A servo motor's shaft must carry everything that turns, at 3,000 rpm. Stations are in mm behind the mounting face. The customer's end is 32 k6, plain, from -58 to 0, with an M12 centre thread; it bears 1,400 N radially at -29 and a torque of 50 Nm. Then follow a bearing of 35 mm bore at 14 to 31, and a rotor core of 40 mm bore at 35.5 to 111.5, held by a 40 x 1.75 circlip. A 22 Nm brake hub of 28 mm bore lies at 143 to 193, and a bearing of 25 mm bore at 193 to 208, with a 25 x 1.2 circlip. At 212 an encoder's 1:10 cone, 9.25 mm at its large end, is drawn in by an M5 screw that reaches 24 mm deep. The core, the hub and the rear bearing go on from the rear.

The order of assembly fixes the shape. Diameters rise from both ends to one 44 mm collar between front bearing and core, so every piece slides on from its own side. The rear bearing stops against the brake hub, the others at a shoulder.

Stress is low. At the front bearing's shoulder 69.5 Nm bends a 34.5 mm section, which gives 17 MPa, and 50 Nm twists the 31.5 mm relief at the shaft end with 8 MPa. Plain C45 bar is enough, turned all over.

Only the customer's end, both bearing seats and the hub's seat are ground, between 60° centres in the two ends. Where the wheel meets a shoulder, a relief 2 mm wide and 0.25 mm deep lets it run out. The core's seat, 40.05 mm, is knurled instead and grips by its press fit.

The hub's seat grips over 30 mm only; behind it the shaft drops to 27.6 mm, so the hub slides freely as far as its seat. The encoder's cone is 15 mm deep, which leaves its screw 9 mm of thread.

CAD program (FreeCAD, mm):

```python
"""Shaft."""

import math
import FreeCAD as App
import Part
from FreeCAD import Vector

FRAME = 155
STACK_X = 35
HOUSING_X = 112
TAP_DRILL = {2.5: 2.05, 4: 3.3, 5: 4.2, 8: 6.8, 12: 10.2}
DRILL_POINT = 140
MOUTH = 0.3  # chamfer at the mouth of a tapped hole
FRONT_BEARING, FRONT_BEARING_X = (35, 72, 17, 11, 9), 14
REAR_BEARING, REAR_BEARING_X = (25, 52, 15, 8, 9), 193
SHAFT_CLIP = (23.9, 1.3, 1.2)  # DIN 471 25 x 1.2: groove, its width, ring
CORE_CLIP = (37.5, 1.85, 1.75)  # DIN 471 40 x 1.75, behind the rotor's core
SHEET_T, END_SHEETS = 0.5, 4
SHEETS = round((HOUSING_X - STACK_X) / SHEET_T) - 2 * END_SHEETS
IRON_X, IRON_LENGTH = STACK_X + END_SHEETS * SHEET_T, SHEETS * SHEET_T
MAGNET_PITCH = 18
MAGNETS_IN_ROW = 4
CORE_BORE = 40
CORE_LENGTH = MAGNETS_IN_ROW * MAGNET_PITCH
CORE_X = IRON_X + (IRON_LENGTH - CORE_LENGTH) / 2
DISC_T = 2
CORE_CLIP_X = CORE_X + CORE_LENGTH + DISC_T
SHAFT_END_D, SHAFT_END_X, SHAFT_TAIL_X = 32, -58, 212
BRAKE_HUB_X, BRAKE_BORE = 143, 28
SHAFT_STEPS = [  # diameter, and the station where it ends
    (SHAFT_END_D + 0.01, 0),
    (34.8, FRONT_BEARING_X - 1),
    (FRONT_BEARING[0] + 0.01, FRONT_BEARING_X + FRONT_BEARING[2]),
    (44, CORE_X - DISC_T),
    (CORE_BORE + 0.05, CORE_CLIP_X + 6),
    (35, BRAKE_HUB_X),
    (BRAKE_BORE + 0.04, 175),
    (BRAKE_BORE - 0.4, REAR_BEARING_X - 1),
    (REAR_BEARING[0] + 0.01, SHAFT_TAIL_X),
]
SHAFT_CHAMFER, RELIEF_W, RELIEF_DEPTH = 0.8, 2, 0.25
RELIEFS = [(0, "rear"), (2, "rear"), (6, "front"), (8, "front")]  # step, and the end of it where the wheel runs out
END_THREAD, END_CONE = (12, 28, 37), 18  # the centre's 60 degree cone
TAPER_D, TAPER, TAPER_DEPTH = 9.25, 1 / 10, 15  # the encoder's cone
TAIL_THREAD, TAIL_CONE = (5, 27, 31), 10.5
SHAFT_CLIP_X = REAR_BEARING_X + REAR_BEARING[2]


def rise(length, degrees):
    return length * math.tan(math.radians(degrees))


def turned(corners):
    """A solid turned about z from a half section through corners (radius, z)."""
    points = [Vector(r, 0, z) for r, z in corners]
    face = Part.Face(Part.makePolygon(points + points[:1]))
    return face.revolve(Vector(0, 0, 0), Vector(0, 0, 1), 360)


def ring(bore, outside, start, end):
    return turned([(bore / 2, start), (outside / 2, start), (outside / 2, end), (bore / 2, end)])


def tapped(size, thread, depth, mouth=MOUTH):
    """A tapped hole down from z = 0, with the drill's point."""
    drill = TAP_DRILL[size]
    return turned([
        (0, 0),
        (size / 2 + mouth, 0),
        (size / 2, -mouth),
        (size / 2, -thread),
        (drill / 2, -thread),
        (drill / 2, -depth),
        (0, -depth - rise(drill / 2, 90 - DRILL_POINT / 2)),
    ])


def shaft_profile():
    """The shaft's outside as (radius, z) from the drive end to the tail."""
    radii = [d / 2 for d, _ in SHAFT_STEPS]
    corners = [(radii[0] - SHAFT_CHAMFER, SHAFT_END_X), (radii[0], SHAFT_END_X + SHAFT_CHAMFER)]
    for (_, z), this, following in zip(SHAFT_STEPS, radii, radii[1:]):
        edge = min(SHAFT_CHAMFER, abs(following - this))
        if following > this:
            corners += [(this, z), (following - edge, z), (following, z + edge)]
        else:
            corners += [(this, z - edge), (this - edge, z), (following, z)]
    corners += [(radii[-1], SHAFT_TAIL_X - SHAFT_CHAMFER), (radii[-1] - SHAFT_CHAMFER, SHAFT_TAIL_X)]
    return list(dict.fromkeys((round(r, 4), round(z, 4)) for r, z in corners))


def shaft_grooves():
    """Diameter, start and width of the wheel's reliefs and the circlips' grooves."""
    reliefs = [(SHAFT_STEPS[k][0] - 2 * RELIEF_DEPTH, SHAFT_STEPS[k][1] - RELIEF_W if end == "rear" else SHAFT_STEPS[k - 1][1], RELIEF_W) for k, end in RELIEFS]
    return reliefs + [(CORE_CLIP[0], CORE_CLIP_X, CORE_CLIP[1]), (SHAFT_CLIP[0], SHAFT_CLIP_X, SHAFT_CLIP[1])]


shaft = turned([(0, SHAFT_END_X), *shaft_profile(), (0, SHAFT_TAIL_X)])
for d, z, width in shaft_grooves():
    shaft = shaft.cut(ring(d, FRAME, z, z + width))

end_hole = tapped(*END_THREAD).rotated(Vector(0, 0, 0), Vector(1, 0, 0), 180)
shaft = shaft.cut(end_hole.translated(Vector(0, 0, SHAFT_END_X)))
for z, d, way in ((SHAFT_END_X, END_CONE, 1), (SHAFT_TAIL_X, TAIL_CONE, -1)):
    shaft = shaft.cut(turned([(0, z), (d / 2, z), (0, z + way * d / 2 / rise(1, 30))]))

floor = SHAFT_TAIL_X - TAPER_DEPTH
shaft = shaft.cut(turned([(0, floor), ((TAPER_D - TAPER * TAPER_DEPTH) / 2, floor), (TAPER_D / 2, SHAFT_TAIL_X), (0, SHAFT_TAIL_X)]))
shaft = shaft.cut(tapped(*TAIL_THREAD).translated(Vector(0, 0, SHAFT_TAIL_X)))

result = shaft.removeSplitter()
Part.show(result)
```
